- **Function:** sets and holds the belt tension of a battery-charging alternator on a diesel engine. The alternator swings on its lower ear; this part locks the upper one.
- **Anchor (datum):** an M12 thread in a flat boss on the gear case. The bolt's flange is 26.6 mm across. A pocket leaves 30 mm of room all round the bolt's axis.
- **Upper ear:** clamped by an M12 bolt and nut. Its axis is 105 mm from the anchor's with a new belt, 165 mm when the belt has stretched fully, and 59 mm when the belt is changed.
- **Step:** the ear's rear face lies 6 mm in front of the boss.
- **Alternator's housing:** 160 mm across, also in the strap's plane. Its axis lies midway between the two ears, 108 mm from each.
- **Load:** the belt pulls the alternator toward the crankshaft with an estimated 500 N. At the ear that makes 500 × 88 / 213 = 207 N, pressing toward the anchor.
- **Conditions:** engine vibration, oil.
- **Volume:** 300 a year.

The ear moves on an arc, and its distance from the anchor varies between 59 and 165 mm. A flat strap that turns about the anchor, with a straight slot for the ear's bolt, follows that without any curved cut.

It is laser cut from 6 mm S235. The thickness equals the step between boss and ear, so the strap lies flat on both and needs neither a bend nor a washer.

The strap is 30 mm wide round the hole and at the slot's outer end, and 42 mm at the slot's inner end. It has round ends and measures 195 × 49 mm overall. The width seats the bolt's 26.6 mm flange, and the end turns freely in its pocket. The hole and the slot are both 13.5 mm wide, for M12. The slot's end centres lie 59 and 165 mm from the hole, so it covers the belt's whole life.

The slot does not point at the hole. It is tilted by 10°, and its line passes 18 mm from the hole on the housing's side, so the strap's free end stands off the housing when the ear comes in. At 59 mm the strap's lower edge passes 103.3 − 15 = 88.3 mm from the alternator's axis, 8.3 mm clear of the housing; everywhere else it has more room. With a slot in line with the hole, that edge would pass at 88.6 − 15 = 73.6 mm, 6.4 mm inside the housing. The two would touch at about 67 mm, and the ear's bolt would have to come out for every belt change. With the tilt it is enough to loosen the strap's two bolts and the one in the lower ear. The bulge at the slot's inner end belongs on the alternator's side: turned over, the strap would meet the housing before the belt comes off.

Beside the slot, at least 2 × 8.25 × 6 = 99 mm² of steel remain, with a section modulus of 818 mm³. The 207 N give only 2 MPa there. Their line runs up to 12 mm from the slot's middle, which adds 207 × 12 / 818 = 3 MPa of bending. Black powder coating keeps off rust.

The part in OpenSCAD (millimetres):

```openscad
// Charger strap. The charging alternator's upper ear is clamped in its slot.

$fn = 96;

eps = 0.01;

CLEAR_12 = 13.5;
CHARGE_REACH = 424;
CHARGE_ANGLE = 30;
CHARGE_EAR_R = 108;
CHARGE_EAR_ANGLE = 85;
CHARGE_SWING = [-16, 13];  // degrees, on the alternator's lower ear: out as the belt stretches, in to change it
STRAP_ANCHOR = [275, 345];
STRAP_W = 30;
STRAP_T = 6;
SLOT_TILT = 10;  // degrees, to the line from the hole to the ear with a new belt; it keeps the strap off the alternator's housing

function polar(radius, angle) = radius * [cos(angle), sin(angle)];

function swung(pivot, radius, angle) = pivot + polar(radius, angle);

function reach(swing) =
    norm(swung(CHARGE_PIVOT, 2 * CHARGE_EAR_R, CHARGE_EAR_ANGLE + swing) - STRAP_ANCHOR);

// The point of the slot's middle line at a distance from the hole
function on_slot(distance) =
    polar(distance, SLOT_TILT - asin(reach(0) * sin(SLOT_TILT) / distance));

CHARGE_AT = polar(CHARGE_REACH, CHARGE_ANGLE);
CHARGE_PIVOT = swung(CHARGE_AT, -CHARGE_EAR_R, CHARGE_EAR_ANGLE);

far = on_slot(reach(CHARGE_SWING[0]));
near = on_slot(reach(CHARGE_SWING[1]));

module slot(start, end, width) {
    hull()
        for (p = [start, end])
            translate(p)
                circle(d = width);
}

module strap() {
    difference() {
        linear_extrude(STRAP_T)
            difference() {
                union() {
                    slot([0, 0], far, STRAP_W);
                    slot(near, far, STRAP_W);
                }
                slot(near, far, CLEAR_12);
            }
        translate([0, 0, -eps])
            cylinder(d = CLEAR_12, h = STRAP_T + 2 * eps);
    }
}

strap();
```
